The trimmer's cutter head hangs from a vertical steel spindle, 19.9 mm in diameter. We need a piece that gives this round spindle a flat side for the head's 3 mm side plate to bolt against.

Take the lower of two M8 cross bolts as datum. The second is 56.4 mm above it. Both pass through spindle, your part and side plate. The spindle ends 11.8 mm below the lower bolt. A slip ring's collar hangs down to 91 mm above it. The plate's seating face must lie 12.5 mm from the spindle's axis.

The head weighs about 6.5 kg and hangs to one side. Turning it takes 15 N m, with 30 N m at peak, all of it passing through this joint. Rain and clippings get everywhere. One per machine, 150 a year.

Rectangular tube, 45 × 25 × 2.5 mm, has the needed faces already. Across the 25 mm way its inside is nominally 20 mm, which leaves the spindle 0.05 mm each side. Extruded tube can stray from that by a few tenths, and a tight piece won't go on. So each piece is clamped on centre in a mill and a 20 mm reamer run through it. In a wide one the bolts draw the walls in by a tenth or two until they sit on the spindle. The outer face then lies 12.5 mm from the axis, and its 45 mm width keeps the side plate from rocking.

I take extruded 6061-T6, sawn to 102 mm. It starts 14.6 mm below the lower bolt, which covers the spindle's end, and stops about 4 mm under the slip ring's collar.

Two 8.2 mm holes are drilled through both walls, 56.4 mm apart. At 30 N m the walls, 22.5 mm apart, take 1.33 kN between two bolts. That is 667 N on 8 × 2.5 mm, or 33 N/mm². Bare 6061 stands the weather, and the open ends let water out.

CAD program (CadQuery, mm):

```python
"""Hanger. The origin lies on the spindle's axis at the tube's lower end, 14.6 below the lower bolt; z points up, x toward the side plate. HANGER_Z and the bolts' heights count from the floor."""

import math
import cadquery as cq

TUBE_R = 2  # default corner; the hanger's own is 3
HANGER_W, HANGER_T, HANGER_WALL, HANGER_Z, HANGER_L, HANGER_BOLT_Z = 45, 25, 2.5, 606, 102, 677
STAY_R = 400
STAY_Y = 18
STAY_Z = 221
STAY_TAIL = 6


def sin(angle):
    return math.sin(math.radians(angle))


def cos(angle):
    return math.cos(math.radians(angle))


def swung(point, angle, about=(0, 0)):
    """A point (y, z), turned about x and laid off from another."""
    return about[0] + point[0] * cos(angle) - point[1] * sin(angle), about[1] + point[0] * sin(angle) + point[1] * cos(angle)


STAY_HOLES = [math.degrees(math.asin(STAY_Y / STAY_R)) - a for a in (0, STAY_TAIL)]
STAY_BOLTS = [swung((0, STAY_R), a, (STAY_Y, STAY_Z)) for a in STAY_HOLES]  # (y, z); the first is the lower cross bolt


def tube(w, h, wall, length, r=TUBE_R):
    outer = cq.Workplane("XY").rect(w, h).extrude(length).edges("|Z").fillet(r)
    inner = cq.Workplane("XY").rect(w - 2 * wall, h - 2 * wall).extrude(length).edges("|Z").fillet(r - wall)
    return outer.cut(inner)


HANGER_BOLTS = (HANGER_BOLT_Z, STAY_BOLTS[0][1])

bolt_holes = (
    cq.Workplane("YZ")
    .pushPoints([(0, z - HANGER_Z) for z in HANGER_BOLTS])
    .circle(4.1)
    .extrude(HANGER_T, both=True)
)
hanger = tube(HANGER_T, HANGER_W, HANGER_WALL, HANGER_L, r=3).cut(bolt_holes)

result = hanger
```
